We need 200 small hinge pins a year for the fingertips of a force-feedback glove. Each joins a nail saddle to the link that pushes on it.

The saddle's fork is plastic, 10 mm over its outside faces, with a 6.4 mm gap and both cheeks reamed 2 mm. The link's eye between them is 6 mm thick with a 2.15 mm bore, and has to swing under its own weight. The pin must stay put in the fork with nothing added to hold it, and must not stand out at the far side, where the next finger passes. It goes in from one side by hand press. The link pushes or pulls with up to 3 N, and the finger, its centre 20 mm below the pin, may be pushed sideways with 10 N. Sweat gets on it.

The sideways push is the worst load. 10 N at 20 mm is 0.2 N m, which the cheeks take as a couple 8.2 mm apart, 24 N each. Even at the full lever of 4.1 mm that bends a 2.05 mm pin with under 120 MPa, about half of the steel's yield. Fit and corrosion decide the rest, so it is turned from 303 stainless, which cuts cleanly and stands sweat better than plain steel.

The shank is 2.05 mm. That is a press in the fork's 2 mm bores, and leaves 0.1 mm in the eye, so the link swings freely while the pin, when new, stays still. But plastic relaxes under a steady press, and a smooth shank can then turn and work its way out. So the first 1.7 mm under the head has a straight knurl of 20 teeth, 2.15 mm across the crests. That bites into the near cheek, which is 1.8 mm thick, and stays clear of the eye. Under the head it is 10 mm long, and so ends flush with the far cheek. A 0.3 mm chamfer there starts it in the bore.

The head, 3.4 mm across and 0.6 mm high, gives the press something to push on and sets the depth. Its rim is chamfered, so it won't catch on the next finger.

The model, in CadQuery:

```python
"""Hinge pin."""

import math
import cadquery as cq

PLAY, LEAD = 0.2, 0.3
LINK_W = 10
PIN_D, PIN_HEAD = 2.05, 3.4  # the shank, the head
PIN_HEAD_H = 0.6
PIN_KNURL, KNURL_D, KNURL_TEETH = 1.7, 2.15, 20  # length under the head, size across the crests

head, shank = PIN_HEAD / 2, PIN_D / 2
pin = (
    cq.Workplane("XZ")
    .polyline([
        (0, PIN_HEAD_H),
        (head - PLAY, PIN_HEAD_H),
        (head, PIN_HEAD_H - PLAY),
        (head, 0),
        (shank, 0),
        (shank, LEAD - LINK_W),
        (shank - LEAD, -LINK_W),
        (0, -LINK_W),
    ])
    .close()
    .revolve(360, (0, 0, 0), (0, 1, 0))
)

# The straight knurl's crests stand out of the shank and bite into the near cheek
teeth = []
for k in range(2 * KNURL_TEETH):
    r = KNURL_D / 2 - 0.15 * (k % 2)
    a = math.radians(k * 180 / KNURL_TEETH)
    teeth.append((r * math.cos(a), r * math.sin(a)))
knurl = cq.Workplane("XY").polyline(teeth).close().extrude(-PIN_KNURL)

result = pin.union(knurl)
```
